A motor drives its planetary gearbox through this small sun gear. The stage reduces 6.75 to 1 against a fixed ring of 46 teeth. Its three planets have 18 teeth, module 1.5, 20 degrees, shift +0.33, and sit on a 20.5 mm radius.

Take the rotor shaft's front end as zero, positive into the motor. The shaft is 12 mm thick there, with an 8 mm bore 16 mm deep and a 3 mm cross hole at 7 mm. The planets lie from -21.3 to -3.3 mm. A thrust ring with an 18 mm bore stands at -3.1 to -2.1 mm, and the turning planet carrier begins at -22.5 mm.

Torque peaks at 2.2 Nm, speed is 3,000 rpm, in grease. The fitter pushes the finished motor on from behind and can't see the planets while the teeth find each other. Yearly need: 3,000.

46 / (6.75 - 1) gives 8 teeth. So few teeth are thin at the root, and a shift of +0.45 thickens them and fits the 20.5 mm radius. The tips are 16 mm across and pass the 18 mm ring. Each tooth meets a planet more than twice a turn, so the sun is 16MnCr5, hobbed and case-hardened.

The toothed part is 21.6 mm long and stops 0.7 mm short of the carrier. Its front end is a 45 degree cone, 3.3 mm long, which runs down to the tooth roots. It slips between the planets and lets the teeth find their gaps unseen.

A ground shank, 7.96 mm thick and 14 mm long, slides into the shaft's bore with retaining compound and can be turned until the cross holes meet. A 3 mm pin then takes the torque, 2.2 Nm / 8 mm = 275 N on each side, and fixes the sun lengthwise. The shank is thinner than the 9.6 mm tooth roots, so the hob runs out freely.

The part in build123d (millimetres):

```python
"""Input sun.

z = 0 is its coned front end and z runs toward the motor; the rotor shaft's front end, the brief's zero, is at z = 21.8.
The stations of rings, planets and suns count from the gearbox's mounting face, with the shaft's front end at ADAPTER_AT = 100.
"""

from math import acos, cos, degrees, pi, radians, sin, tan
from build123d import *

OUTPUT_RING_AT = 36
RING_L = 32
INPUT_RING_AT = OUTPUT_RING_AT + RING_L
ADAPTER_AT = INPUT_RING_AT + RING_L
GLUE = 0.04
LEAD = 0.5
PRESSURE_ANGLE, BACKLASH = 20, 0.08
SUN = (8, 1.5, 0.45, 16)
SPIGOT_L = 2
THRUST = (18, 78.6, 1)  # bore, outside, thickness
END_PLAY = 0.1
RING_RECESS_L = SPIGOT_L + THRUST[2] + END_PLAY
PLANET_W = 18
THRUSTS_AT = [at + RING_L - RING_RECESS_L for at in (OUTPUT_RING_AT, INPUT_RING_AT)]
PLANETS_AT = [at - 2 * END_PLAY - PLANET_W for at in THRUSTS_AT]
SUNS_AT = [at - 0.5 for at in PLANETS_AT]
SUN_CONE, SUN_GAP = 3.3, 0.2  # the input sun's coned end finds the planets' gaps; its cross pin, not its shoulder, places it
INPUT_SUN_W, SHANK_D, SHANK_L, CROSS_PIN, CROSS_PIN_AT = ADAPTER_AT - SUN_GAP - SUNS_AT[1], 8, 14, (3, 12), 7
SHANK_SEAT_D = SHANK_D - GLUE  # slides and turns by hand until the cross holes meet; the pin carries the torque
SUN_HOLE_Z = INPUT_SUN_W + SUN_GAP + CROSS_PIN_AT


def polar(r, angle):
    return r * cos(radians(angle)), r * sin(radians(angle))


def spaced(count, first=0):
    return [first + 360 * k / count for k in range(count)]


INPUT_SUN_L = INPUT_SUN_W + SHANK_L
INPUT_SUN_SECTION = [(SUN[3], 0, SUN_CONE), (SUN[3], INPUT_SUN_W, LEAD), (SHANK_SEAT_D, INPUT_SUN_W, LEAD), (SHANK_SEAT_D, INPUT_SUN_L, LEAD), (0, INPUT_SUN_L), (0, 0)]


def section_points(corners):
    """The section as (radius, z) points, with its chamfers cut."""
    plain, points = [Vector(c[0] / 2, c[1]) for c in corners], []
    for k, (corner, p) in enumerate(zip(corners, plain)):
        neighbours = (plain[k - 1], plain[(k + 1) % len(plain)])
        points += [p + (q - p).normalized() * corner[2] for q in neighbours] if len(corner) > 2 and corner[2] else [p]
    return [(p.X, p.Y) for p in points]


def section(corners):
    with BuildSketch(Plane.XZ) as sketch:
        with BuildLine():
            Polyline(*section_points(corners), close=True)
        make_face()
    return sketch.sketch


def root_diameter(gear):
    teeth, module, shift, _ = gear
    return module * (teeth + 2 * shift - 2.5)


def flank(gear, low_d, high_d, thinner):
    """One flank as (radius, degrees from the tooth's middle); radial under the base circle."""
    teeth, module, shift, _ = gear
    alpha = radians(PRESSURE_ANGLE)
    base = module * teeth / 2 * cos(alpha)
    half = (pi / 2 + 2 * shift * tan(alpha) - thinner / module) / teeth + tan(alpha) - alpha
    start = max(low_d / 2, base)
    radii = [start + (high_d / 2 - start) * (k / 6) ** 1.5 for k in range(7)]
    return [(r, degrees(half - tan(acos(base / r)) + acos(base / r))) for r in radii]


def toothed(gear, low_d, high_d, thinner):
    """An outline with a tooth on +x: a wheel, or the hollow of an internal gear or spline."""
    side, step = flank(gear, low_d, high_d, thinner), 360 / gear[0]
    (foot_r, foot), (_, crest) = side[0], side[-1]
    with BuildLine() as tooth:
        for way in (-1, 1):
            Spline(*[polar(r, way * w) for r, w in side])
            if foot_r > low_d / 2 + 1e-6:
                Line(polar(low_d / 2, way * foot), polar(foot_r, way * foot))
        ThreePointArc(*[polar(high_d / 2, w) for w in (-crest, 0, crest)])
        ThreePointArc(*[polar(low_d / 2, w) for w in (foot, step / 2, step - foot)])
    with BuildSketch() as sketch:
        make_face([edge.rotate(Axis.Z, a) for a in spaced(gear[0]) for edge in tooth.edges()])
    return sketch.sketch


def tooth_gaps(gear):
    """All that the hob takes away."""
    teeth = toothed(gear, root_diameter(gear), gear[3] + 0.1, BACKLASH)
    with BuildSketch() as sketch:
        Circle(gear[3])
        add(teeth, mode=Mode.SUBTRACT)
    return sketch.sketch


with BuildPart() as sun:
    revolve(section(INPUT_SUN_SECTION))
    extrude(tooth_gaps(SUN), amount=INPUT_SUN_W, mode=Mode.SUBTRACT)
    with Locations(Plane.XZ * Pos(0, SUN_HOLE_Z)):
        Hole(CROSS_PIN[0] / 2)

result = sun.part
```
